The former for a 230 V solenoid winding, later moulded into epoxy. Datum: the tube's axis, z up; x starts at the inner face of the first iron end plate.

- A 22 mm steel tube passes through with at least 0.1 mm radial play.
- The second end plate begins at x = 35.6. Both plates are 2.66 mm thick, bored 22.2, with a 3 mm slit: the first 30° off the top line, toward -y, the second on it. The former must set both slits.
- An iron sleeve of 35.8 mm bore surrounds it, open 46° either side of the top.
- Winding: 3,100 turns of 0.227 mm wire in 24 layers, 5.6 mm deep with its wrap.
- Two terminal tangs, 0.76 x 3 mm, lie along x at y = ±9, z = 20.8 to 23.8, starting at x = -2.66. They need holding, and the wire ends must reach them clear of the layers.
- Up to 180 °C. 100,000 a year.

At 180 °C and under hot epoxy most plastics creep, so this is PPS with 40% glass, injection moulded.

The barrel is 24.2 mm outside, which leaves 5.8 mm under the sleeve for a winding 5.6 mm deep. Its bore is 22.2 mm in the middle and opens to about 22.6 at the ends, as draft for two core pins that meet halfway. The wall is then 0.8 to 1.0 mm. Roots at the flanges are rounded 0.5 mm.

The flange on the terminal side is 1.4 mm thick, the other 0.9. The thicker one has room for two grooves, 0.6 mm deep, that lead the wire's ends up past the layers. Above it stand two lugs, 4.4 mm wide, slotted for the tangs.

A 3 mm key at each end enters the slit of its iron plate, one at 30° and one at the top. The keys set the plates and close the slits' inner ends, so that resin can't run into the bore.

The part in CadQuery (millimetres):

```python
"""Bobbin. Here x starts 7.12 mm before the brief's datum: the first end plate's inner face is at BOBBIN_X."""

from math import radians, tan
import cadquery as cq

DRAFT = 0.6
SLOPE = tan(radians(DRAFT))
TUBE_D = 22
COIL_L = 47
COIL_BORE = TUBE_D + 0.2
SEAT_X = 16.5
BLADE_T = 0.76
BLADE_PITCH = 18
PLATE_T, YOKE_COVER = 2.66, 1.6
YOKE_BORE = 35.8
SLIT_W, SLIT_TURN = 3, 30  # plate and washer are slit in the yoke's opening, so that neither is a shorted turn
BOBBIN_X = SEAT_X - BLADE_PITCH / 2 - BLADE_T / 2
YOKE_X, YOKE_END = BOBBIN_X - PLATE_T, COIL_L - YOKE_COVER
BOBBIN_END = YOKE_END - PLATE_T
BARREL_D, BARREL_R = 24.2, 0.5  # 24 nested layers build 5.3 and their insulating wrap 0.3; the turns cross in the yoke's opening
LEAD_FLANGE, END_FLANGE, FLANGE_TAPER = 1.4, 0.9, 0.15
WINDING_X, WINDING_END = BOBBIN_X + LEAD_FLANGE, BOBBIN_END - END_FLANGE
LUG_W, LUG_L, LUG_Z, LUG_H = 4.4, LEAD_FLANGE + PLATE_T, 19.5, 5.6
TANG_Z, TANG_H = LUG_Z + 1.3, 3
LEAD_Z, LEAD_W, LEAD_DEPTH, LEAD_L = 8.6, 1, 0.6, 4  # grooves in the flange lead the wire's ends past the layers to the tangs


def half_section(points):
    """The face between (x, diameter) points, to revolve about x."""
    return cq.Sketch().polygon([(x, d / 2) for x, d in points + points[:1]])


def make_leads(top):
    """The wire's two ends, which rise in grooves of the flange and are wrapped round the tangs."""
    floor = WINDING_X - LEAD_DEPTH
    lead = (
        cq.Workplane("XZ", origin=(0, -(BLADE_PITCH + BLADE_T) / 2, 0))
        .polyline([(floor + SLOPE * (LUG_Z + LUG_H - LEAD_Z), LEAD_Z), (WINDING_X + LEAD_DEPTH, LEAD_Z), (WINDING_X + LEAD_DEPTH, TANG_Z),
                   (WINDING_X + LEAD_L, TANG_Z), (WINDING_X + LEAD_L, top), (floor + SLOPE * (LUG_Z + LUG_H - top), top)])
        .close()
        .extrude(LEAD_W)
    )
    return lead.union(lead.mirror("XZ"))


def winding_section():
    """The half section between the bobbin's flanges, with its two rounded roots."""
    section = half_section([(WINDING_X + FLANGE_TAPER, BARREL_D), (WINDING_END - FLANGE_TAPER, BARREL_D), (WINDING_END, YOKE_BORE), (WINDING_X, YOKE_BORE)])
    return section.vertices("<Y").fillet(BARREL_R)


flare, grooves = SLOPE * (BOBBIN_END - BOBBIN_X), make_leads(LUG_Z + LUG_H)
room = cq.Workplane("XY").placeSketch(winding_section()).revolve(360, (0, 0, 0), (1, 0, 0))
bobbin = (
    cq.Workplane("XY")
    .placeSketch(half_section([(BOBBIN_X, COIL_BORE + flare), (BOBBIN_X, YOKE_BORE), (BOBBIN_END, YOKE_BORE),
                               (BOBBIN_END, COIL_BORE + flare), ((BOBBIN_X + BOBBIN_END) / 2, COIL_BORE)]))
    .revolve(360, (0, 0, 0), (1, 0, 0))
    .cut(room)
)

for x, turn in ((YOKE_X, SLIT_TURN), (BOBBIN_END, 0)):  # keys, which set the slits of plate and washer and keep the resin out of the bore
    plane = cq.Workplane("YZ", origin=(x, 0, 0))
    slit = plane.center(0, BARREL_D / 2).rect(SLIT_W, BARREL_D).extrude(PLATE_T).rotate((0, 0, 0), (1, 0, 0), turn)
    key = plane.circle(BARREL_D / 2).circle((COIL_BORE + flare) / 2).extrude(PLATE_T).intersect(slit)
    bobbin = bobbin.union(key)

lug_top = LUG_Z + LUG_H
foot = (LUG_W + 0.3) / 2
tip = foot - SLOPE * (lug_top - BARREL_D / 2)
for y in (-BLADE_PITCH / 2, BLADE_PITCH / 2):
    side = cq.Workplane("YZ", origin=(BOBBIN_X, y, 0))
    web = (
        side.polyline([(-foot, BARREL_D / 2), (foot, BARREL_D / 2), (tip, lug_top), (-tip, lug_top)])
        .close()
        .extrude(LEAD_FLANGE)
    )
    lug = side.center(0, LUG_Z + LUG_H / 2).rect(LUG_W, LUG_H).extrude(-PLATE_T)
    slot = side.center(0, TANG_Z + TANG_H / 2).rect(BLADE_T, TANG_H).extrude(LUG_L, both=True)
    bobbin = bobbin.union(web).union(lug).cut(slot)

result = bobbin.cut(grooves)
```
